Four of these carry a drone's camera and keep the rotors' vibration out of its picture. Each joins two parallel plates 4.0 mm apart: a fixed one below, 1.4 mm thick, and the camera's bracket above, 1.2 mm thick, with 5 mm holes in line. The camera and bracket, 13 g together, press down on the four. Hovering rotors shake the lower plate at 133 Hz, and the camera's own bounce should lie well under that. It must go in from above by hand, without glue, and stay in place through hard landings between 0 and 40 °C. Beneath the lower plate a moving camera leaves 2 mm. The yearly need is 400,000.

To bounce well below 133 Hz with only 13 g on four mounts, each must be very soft. A solid plug of this size would be too stiff, so the damper is a hollow silicone ball, 7.6 mm across, with a 0.5 mm wall. At an estimated 0.5 N/mm each, the bounce is √(4 x 500 / 0.013) / 2π = 62 Hz; the stiffness has to be measured.

The ball fills the 4 mm between the plates. A 5 mm neck at each end passes through its hole and ends in a 6.2 mm barb, which holds by 0.6 mm all round. As the necks are hollow too, they can be pinched through by hand. The lower end stands out only 1 mm under its plate.

It is pressed in a mould that parts along the axis, then stripped off the pin that forms the hollow.

The part in FreeCAD (millimetres):

```python
"""Damper. A thin hollow ball that stands on the upper face of the lower plate (the chin), at z = 0; each end is pinched through its hole."""

import math

import FreeCAD as App
import Part
from FreeCAD import Vector

WALL = 1.2
CHIN = 44.5
DECK = 1.4
BRACKET_Z = 49.9
DAMPER_NECK = 5
DAMPER_BALL = 7.6
DAMPER_BARB = 6.2
DAMPER_WALL = 0.5
DAMPER_H, DAMPER_BULGE = BRACKET_Z - CHIN - DECK, (DAMPER_BALL - DAMPER_NECK) / 2
DAMPER_R = (DAMPER_BULGE ** 2 + DAMPER_H ** 2 / 4) / (2 * DAMPER_BULGE)

neck, ball, barb = DAMPER_NECK / 2, DAMPER_BALL / 2, DAMPER_BARB / 2
inside, low, high = neck - DAMPER_WALL, -DECK, DAMPER_H + WALL

# The hollow opens into the bore at mid - mouth and mid + mouth
mid = DAMPER_H / 2
mouth = math.sqrt((DAMPER_R - DAMPER_WALL) ** 2 - (inside - (ball - DAMPER_R)) ** 2)

lower = [Vector(x, 0, z) for x, z in (
    (neck, 0), (neck, low), (barb, low), (barb, low - 0.4), (neck, low - 1), (inside, low - 1),
    (inside, mid - mouth))]
upper = [Vector(x, 0, z) for x, z in (
    (inside, mid + mouth), (inside, high + 1), (neck, high + 1), (barb, high + 0.4), (barb, high), (neck, high),
    (neck, DAMPER_H))]
hollow = Part.Arc(lower[-1], Vector(ball - DAMPER_WALL, 0, mid), upper[0]).toShape()
bulge = Part.Arc(upper[-1], Vector(ball, 0, mid), lower[0]).toShape()

profile = Part.Wire(Part.makePolygon(lower).Edges + [hollow] + Part.makePolygon(upper).Edges + [bulge])
damper = Part.Face(profile).revolve(Vector(0, 0, 0), Vector(0, 0, 1), 360)

result = damper
Part.show(result)
```
